The arm of a stacking robot is an open trough with two thin steel side walls. Spacers across the top keep the walls parallel.

- The walls' inner faces are 262 mm apart.
- Each wall is 6 mm thick and has a countersunk hole for an M6 x 20 screw at every spacer, 328 mm above the arm's underside.
- A trolley passes beneath; its highest part reaches 308 mm. A sheet cover closes the arm at 353 mm.
- Loads are small, under 100 N along the spacer when the arm swings, but the walls must not lean over together.
- The spacers go in last, and come out whenever the trolley is lifted out for service.
- Dusty air, no water.
- Five per robot, 200 a year.

Because the spacers come out whenever the trolley does, they have to be screwed, not welded. Each is a round 6061 bar, sawn, then faced to 262 mm and tapped M6 at both ends. Facing matters most, since the length sets the distance between the walls.

The load would allow a much thinner bar. I choose 30 mm diameter for its end faces: a wide flat foot, pulled against the wall by the screw, resists the two walls leaning over together. At a centre height of 328 mm the bar reaches from 313 to 343 mm. That clears the trolley by 5 mm and the cover by 10.

The thread is 16 mm deep. An M6 x 20 screw through the 6 mm wall uses 14 of it. Aluminium keeps the five bars light, and a small chamfer removes the sharp rims.

CAD program (FreeCAD, mm):

```python
"""Tie bar: the spacer between the arm's walls. It is drawn along z, about its middle; in the arm it lies level, from wall to wall, 328 above the underside."""

import FreeCAD as App
import Part
from FreeCAD import Vector

Z = Vector(0, 0, 1)
SIDES = (-1, 1)
PITCH = {3: 0.5, 4: 0.7, 5: 0.8, 6: 1, 8: 1.25, 10: 1.5, 12: 1.75, 16: 2, 18: 1}
TAP_DRILL = {3: 2.5, 4: 3.3, 5: 4.2, 6: 5, 8: 6.8, 10: 8.5, 12: 10.2, 16: 14, 18: 17}
LEAD_IN = 0.5
ARM_W = 280
HOOD_T = 1.5
HOOD_GAP = 1.5
WEB_T = 6
FRAME_Y = ARM_W / 2 - HOOD_T - HOOD_GAP
INNER_Y = FRAME_Y - WEB_T
TIE_BAR_D = 30


def drilled(shape, origin, normal, diameter, depth):
    return shape.cut(Part.makeCylinder(diameter / 2, depth, origin, normal * -1))


def tapped(shape, origin, normal, size, depth):
    """Blind threads, drilled three pitches deeper."""
    shape = drilled(shape, origin, normal, size, depth)
    return drilled(shape, origin, normal, TAP_DRILL[size], depth + 3 * PITCH[size])


def rod(diameter, z0, z1):
    """A round step on the z axis."""
    return Part.makeCylinder(diameter / 2, z1 - z0, Vector(0, 0, z0))


def make_tie_bar():
    bar = rod(TIE_BAR_D, -INNER_Y, INNER_Y)
    bar = bar.makeChamfer(LEAD_IN, [e for e in bar.Edges if isinstance(e.Curve, Part.Circle)])
    for end in SIDES:
        bar = tapped(bar, Vector(0, 0, end * INNER_Y), Z * end, 6, 16)
    return bar.removeSplitter()


result = make_tie_bar()
Part.show(result)
```
